Two of these keep a lifting platform upright and on its axis while it rises 60 mm. Heights are from the floor plate's top.
- Guide: two 25 mm lined bushes in a fixed tower, at 80 to 95 mm and 140 to 155 mm. Below them the tower is 36 mm wide inside.
- Platform: 12.7 mm thick, its underside at 233 mm when raised. One rod enters a 17 mm round hole, the other a slot 14 mm wide that points at the first. The same part must fit both, and lean up to 8 mrad in the platform. An M10 x 25 screw holds each rod from above, with a washer 25 mm wide and 4 mm thick under its head.
- End stops: an 8 mm high rubber buffer on the floor plate, and a 4 mm rubber ring, 24.6 x 32 mm, that meets the lower bush's flange at 78.6 mm. Both lie 0.3 mm past the stroke.
- Side load: 2.1 kN at the platform, from the turning load's peak torque.
- 600 a year.

With the platform up, the side load acts about 92 mm above the upper bush's middle. That gives 2.1 kN x 92 mm / 1,520 mm³ = 127 MPa in a 24.92 mm rod, which C45 carries easily. I turn it on a centre, harden it by induction along the stroke and grind it.

The top is a 16.9 mm spigot with two flats 13.9 mm apart. In the round hole the spigot locates both ways; in the slot the flats locate one way only, so the two towers' spacing can't jam the lift. The spigot is 13.2 mm long, 0.5 mm more than the platform, so the M10 screw in its end, with its 25 mm washer, holds the rod without clamping it. With 0.1 mm of play it can lean about 8 mrad.

Two spanner flats, 22 mm apart, take up the first 12 mm below the shoulder. Without them the rod in the round hole turns with its screw when that is tightened, and only the ground running face is left to grip. With the platform down, the shoulder still stands 16 mm above the upper bush's flange, so in use the flats never enter the bush. They pass through both bushes once, when the rod is put in from below, so I round their edges after grinding to spare the lining. The side load acts only 19 mm above their lower end, and bends the rod there a fifth as much as in the upper bush.

The lower end has a 32 mm head. It lands on the buffer at the bottom and carries the rubber ring that ends the travel at the top. From shoulder to end the rod is 164.5 mm long.

The model, in build123d:

```python
"""Guide rod. Its shoulder lies at z = 0; the head meets the lift's rubber stops, both ways."""

from build123d import *

def grid(xs, ys):
    return [(x, y) for x in xs for y in ys]


def pair(half, middle=0):
    return middle + half, middle - half


FLOOR = 7.94
PAD = 9.53
SLAB = 12.7
LEAD_IN = 0.5  # chamfer on bores and shaft ends
PITCH = {3: 0.5, 4: 0.7, 5: 0.8, 6: 1, 8: 1.25, 10: 1.5, 12: 1.75}
FLOOR_Z = 26
FLOOR_TOP = FLOOR_Z + FLOOR
RUN = 0.04
DECK_TOP = 328
GRIP = 3
DECK_Z = DECK_TOP - GRIP - PAD
RING_H = 36
RING_Z, RING_SEAT = DECK_Z - RING_H, (196, 256, 0.5)  # the seat is milled flat into the platform: inside, outside, depth
PLATFORM_TOP = RING_Z + RING_SEAT[2]
PLATFORM_Z = PLATFORM_TOP - SLAB
STROKE = 60
JOURNAL = 25
ROD_D = JOURNAL - 2 * RUN
ROD_HEAD = (32, 6)
ROD_PLAY, ROD_END_PLAY = 0.1, 0.5  # a rod isn't clamped to the platform: it may lean 8 mrad in it, and follows its tower on a bowed floor plate
ROD_SPIGOT = (17, SLAB + ROD_END_PLAY)
ROD_FLATS = 14
ROD_TIP = 1
ROD_Z = PLATFORM_Z - ROD_END_PLAY
BUFFER_H = 8
OVERRUN = 0.3
ROD_L = ROD_Z - FLOOR_TOP - BUFFER_H - STROKE - OVERRUN
ON_BASE = (Align.CENTER, Align.CENTER, Align.MIN)
UNDER = (Align.CENTER, Align.CENTER, Align.MAX)


def drill_blind(places, diameter, depth):
    with Locations(*places):
        Cylinder(diameter / 2, depth, align=UNDER, mode=Mode.SUBTRACT)


def tap_blind(places, thread, depth):
    """Tapped holes, with the core hole three pitches deeper."""
    drill_blind(places, thread, depth)
    drill_blind(places, thread - PITCH[thread], depth + 3 * PITCH[thread])


def turned(points):
    """Revolves a half section of (radius, z) about z."""
    with BuildSketch(Plane.XZ) as section:
        Polygon(*points, align=None)
    revolve(section.sketch, Axis.Z)


ROD_THREAD = 23
SPANNER_FLATS = (22, 12)  # across, and down from the shoulder; their edges are rounded after grinding, to spare the bushes' lining

r, spigot, head = ROD_D / 2, (ROD_SPIGOT[0] - ROD_PLAY) / 2, ROD_HEAD[0] / 2
with BuildPart() as guide:
    turned([(0, -ROD_L), (head, -ROD_L), (head, ROD_HEAD[1] - ROD_L), (r, ROD_HEAD[1] - ROD_L), (r, -LEAD_IN), (r - LEAD_IN, 0), (spigot, 0),
            (spigot, ROD_SPIGOT[1] - ROD_TIP), (spigot - ROD_TIP, ROD_SPIGOT[1]), (0, ROD_SPIGOT[1])])
    with Locations(*grid(pair((ROD_FLATS - ROD_PLAY + ROD_D) / 2), (0,))):
        Box(ROD_D, ROD_D, ROD_SPIGOT[1], align=ON_BASE, mode=Mode.SUBTRACT)
    with Locations(*grid(pair((SPANNER_FLATS[0] + ROD_D) / 2), (0,))):
        Box(ROD_D, ROD_D, SPANNER_FLATS[1], align=UNDER, mode=Mode.SUBTRACT)
    tap_blind([(0, 0, ROD_SPIGOT[1])], 10, ROD_THREAD)

result = guide.part
```
